In a window robot's disc drive, this part takes the worm's motion and hands it to the output gear. It turns on a fixed steel pin, 3.0 mm in diameter, between flat bosses, 7 mm in diameter, at z -0.1 and z 14.5, in mm along the pin. The worm is brass, single start, right-handed, module 0.5, pitch diameter 6, pressure angle 20 degrees. Its axis crosses 18 mm from the pin's, at z 11.8. The output gear is of glass-filled nylon: 50 teeth, module 0.9, profile shift -0.4, 20 degrees, from z 0.1 to 9.1, with its axis 27 mm from the pin's. The case leaves a radius of 16.2 round the pin. Peak torque on this part is 0.36 N m either way, at 100 rpm, in grease. Each robot has two drives, so 120,000 a year.

The centres fix the teeth: (2 x 18 - 6) / 0.5 = 60 for the wheel and 2 x 27 / 0.9 - 50 = 10 for the pinion. I make both in one piece of acetal, which runs well on a steel pin and against brass.

The pinion is 9.8 mm wide, so the wheel above it clears the output gear by 0.7 mm. A shift of +0.4 matches the gear and leaves ten teeth almost without undercut. They carry 0.36 / 0.0045 = 80 N, so their roots have a 0.3 mm radius.

The wheel's face is 4 mm wide, centred on the worm, and helical at the worm's lead angle, with no throat. Its teeth are too fine to trust to the mould, so the blank is moulded, the bore reamed to 3.07 mm and the wheel hobbed true to it. A 2 mm web joins rim and hub. One of three lugs beside the hub takes the gate, clear of the boss. The hub's 14.2 mm leave 0.4 mm of end float.

CAD program (FreeCAD, mm):

```python
"""Worm wheel. Wheel and pinion in one; the pinion's foot is z = 0. The wheel is helical, right-handed at the worm's lead angle."""

import math
import FreeCAD as App
import Part
from FreeCAD import Vector

DRAFT = 1.0
GATE_LUGS = 3
GATE_LUG_R = (3.0, 6.0)
GATE_LUG_W = 1.8
PLATE = 2.0
SPUR_M = 0.9
PINION_TEETH = 10
SHIFT = 0.4
WORM_M = 0.5
WHEEL_TEETH = 60
WORM_PCD = 6.0
PRESSURE_ANGLE, TOOTH_DRAFT, WHEEL_PLAY = 20.0, 0.55, 0.005  # the spur teeth's draft leaves them 0.2 of backlash; the worm has 0.07
TOOTH_ROOT_R = 0.3  # of pinion and output gear
LEAD_ANGLE = math.degrees(math.atan(WORM_M / WORM_PCD))
WHEEL_LEAD = math.pi * WORM_M * WHEEL_TEETH / math.tan(math.radians(LEAD_ANGLE))
IDLER_ANGLE = -67.0
PINION_W = 9.8
WHEEL_W = 4.0
PIN_D = 3.0
PIN_RUNNING = PIN_D + 0.07
ORIGIN, Z_AXIS = Vector(0, 0, 0), Vector(0, 0, 1)


def slope(degrees):
    return math.tan(math.radians(degrees))


def cone(d, z0, z1, draft):
    """Bosses or holes of diameter d at z0 that narrow toward z1."""
    high = abs(z1 - z0)
    return Part.makeCone(d / 2, d / 2 - high * slope(draft), high, Vector(0, 0, z0), Vector(0, 0, math.copysign(1, z1 - z0)))


def rib(a, b, z0, z1, thick, draft):
    """A drafted rib from a to b that is rooted at z0."""
    along = (Vector(b[0], b[1], 0) - Vector(a[0], a[1], 0)).normalize()
    across, thin = Vector(-along.y, along.x, 0), abs(z1 - z0) * slope(draft)

    def ends(z, less):
        points = [Vector(p[0], p[1], z) + along * (e * less) + across * (s * (thick / 2 - less))
                  for p, e, s in ((a, 1, -1), (b, -1, -1), (b, -1, 1), (a, 1, 1))]
        return Part.makePolygon(points + [points[0]])

    return Part.makeLoft([ends(z0, 0), ends(z1, thin)], True, True)


def gate_lugs(z0, z1):
    """Even lugs round a hub; one of them takes the pin gate, outside the hub's bearing face."""
    lug = rib((GATE_LUG_R[0], 0), (GATE_LUG_R[1], 0), z0, z1, GATE_LUG_W, DRAFT)
    return [lug.rotated(ORIGIN, Z_AXIS, k * 360 / GATE_LUGS) for k in range(GATE_LUGS)]


def teeth(module, count, shift=0.0, less=0.0, root_r=0.0):
    """An involute gear outline with a tooth on +x, that much smaller all round, and with that radius at its roots."""
    pitch, angle = module * count / 2, math.radians(PRESSURE_ANGLE)
    base, tip, root = pitch * math.cos(angle), pitch + module * (1 + shift) - less, pitch - module * (1.25 - shift) - less
    heel = root + root_r
    foot = max(base, heel)
    middle = (foot + tip) / 2

    def involute(a):
        return math.tan(a) - a

    def half(r):
        return module * (math.pi / 2 + 2 * shift * math.tan(angle)) / (2 * pitch) - less / base + involute(angle) - involute(math.acos(min(base / r, 1)))

    def polar(r, a):
        return Vector(r * math.cos(a), r * math.sin(a), 0)

    def at(r, side, k):
        return polar(r, math.tau * k / count + side * half(r))

    def floor(side, k):
        return polar(root, math.tau * k / count + side * (half(heel) + root_r / heel))

    def root_middle(side, k):
        """The middle of the root's arc, which leaves the heel radially."""
        start = at(heel, side, k)
        chord = floor(side, k) - start
        length = chord.Length
        inward, toward = start * (-1 / heel), chord * (1 / length)
        return start + (inward + toward) * (length / (2 * (1 + inward.dot(toward))))

    edges = []
    for k in range(count):
        if root_r:
            edges.append(Part.Arc(floor(-1, k), root_middle(-1, k), at(heel, -1, k)).toShape())
        if heel < base:
            edges.append(Part.makeLine(at(heel, -1, k), at(base, -1, k)))
        edges += [
            Part.Arc(at(foot, -1, k), at(middle, -1, k), at(tip, -1, k)).toShape(),
            Part.makeLine(at(tip, -1, k), at(tip, 1, k)),
            Part.Arc(at(tip, 1, k), at(middle, 1, k), at(foot, 1, k)).toShape(),
        ]
        if heel < base:
            edges.append(Part.makeLine(at(base, 1, k), at(heel, 1, k)))
        if root_r:
            edges.append(Part.Arc(at(heel, 1, k), root_middle(1, k), floor(1, k)).toShape())
        edges.append(Part.makeLine(floor(1, k), floor(-1, (k + 1) % count)))
    return Part.Wire(edges)


bore = PIN_RUNNING

top, twist = PINION_W + WHEEL_W, 360 * WHEEL_W / WHEEL_LEAD

pinion = Part.makeLoft([
    teeth(SPUR_M, PINION_TEETH, SHIFT, (PINION_W - z) * slope(TOOTH_DRAFT), TOOTH_ROOT_R)
    .rotated(ORIGIN, Z_AXIS, IDLER_ANGLE + 180).translated(Vector(0, 0, z))
    for z in (0, PINION_W)
], True, True)
wheel = Part.makeLoft([
    teeth(WORM_M, WHEEL_TEETH, less=WHEEL_PLAY)
    .rotated(ORIGIN, Z_AXIS, turn - 90).translated(Vector(0, 0, z))
    for z, turn in ((PINION_W, -twist / 2), (top, twist / 2))
], True, True)

part = pinion.fuse(wheel).removeSplitter()
part = part.cut(cone(24.6, top, PINION_W + PLATE, 2))
part = part.fuse([cone(7.2, PINION_W + PLATE, top + 0.4, 2), *gate_lugs(PINION_W + PLATE, top + 0.4)]).removeSplitter()
part = part.cut(Part.makeCylinder(bore / 2, top + 1))

result = part
Part.show(result)
```
